A waffle head must stop level after exactly half a turn in either direction, and click into place there. This part rides on the head's shaft, 19.8 mm in diameter with two flats 16 mm apart, and meets a fixed 6 mm pin whose centre lies 25 mm from the axis, at 110° from the +x side; the torque at the stop is 6 N m. Two 6 mm balls at 19.5 mm from the axis, on the ±x line, press on its face with 16 N each and must drop in at both ends of the turn. It runs dry, about 200,000 half turns in its life; 3,000 are made a year.

Balls and pin strike the same places every time, so the part needs a hard surface. I laser cut it from 3 mm C45 steel, harden it to 50 HRC and blacken it.

The disc has a radius of 21.5 mm, which passes inside the pin. Over nearly half the circumference a lug rises to 28 mm and meets the pin with 6/0.025 = 240 N. Each end of the lug is set back 3 mm from the line through the axis, which is the pin's radius, so the two stops are 180° apart.

The balls drop into two slots 4 mm wide. Only the width locates the head. One slot is 9 mm long radially and the other runs out through the rim, so a small error in the balls' radius does no harm.

The hole is 16.2 mm across its flats, which lets the disc slide on after cutting. The price is about 1° of play each way.

CAD program (CadQuery, mm):

```python
"""Stop disc. Keyed on the shaft's flats; its lug meets the pin after half a turn, and the balls drop into its slots."""

import cadquery as cq

SHAFT_D = 20
FLATS = 16
HOUSING_D = 60
DISC_T = 3
DISC_R = 21.5
LUG_R = 28
STOP_ANGLE = 110
STOP_D = 6
BALL_R = 19.5
DIMPLE_D = 4


def keyed_hole():
    flats = cq.Workplane("XY").rect(FLATS + 0.2, SHAFT_D + 1).extrude(DISC_T)
    return cq.Workplane("XY").circle(SHAFT_D / 2).extrude(DISC_T).intersect(flats)


lug_cut = (
    cq.Workplane("XY")
    .transformed(rotate=(0, 0, STOP_ANGLE))
    .center(0, STOP_D / 2 - HOUSING_D / 2)
    .rect(HOUSING_D, HOUSING_D)
    .extrude(DISC_T)
)
lug = cq.Workplane("XY").circle(LUG_R).extrude(DISC_T).cut(lug_cut)

slots = (
    cq.Workplane("XY")
    .rarray(2 * BALL_R + 1, 1, 2, 1)
    .slot2D(5 + DIMPLE_D, DIMPLE_D)
    .extrude(DISC_T)
)

result = (
    cq.Workplane("XY")
    .circle(DISC_R)
    .extrude(DISC_T)
    .union(lug)
    .cut(slots)
    .cut(keyed_hole())
)
```
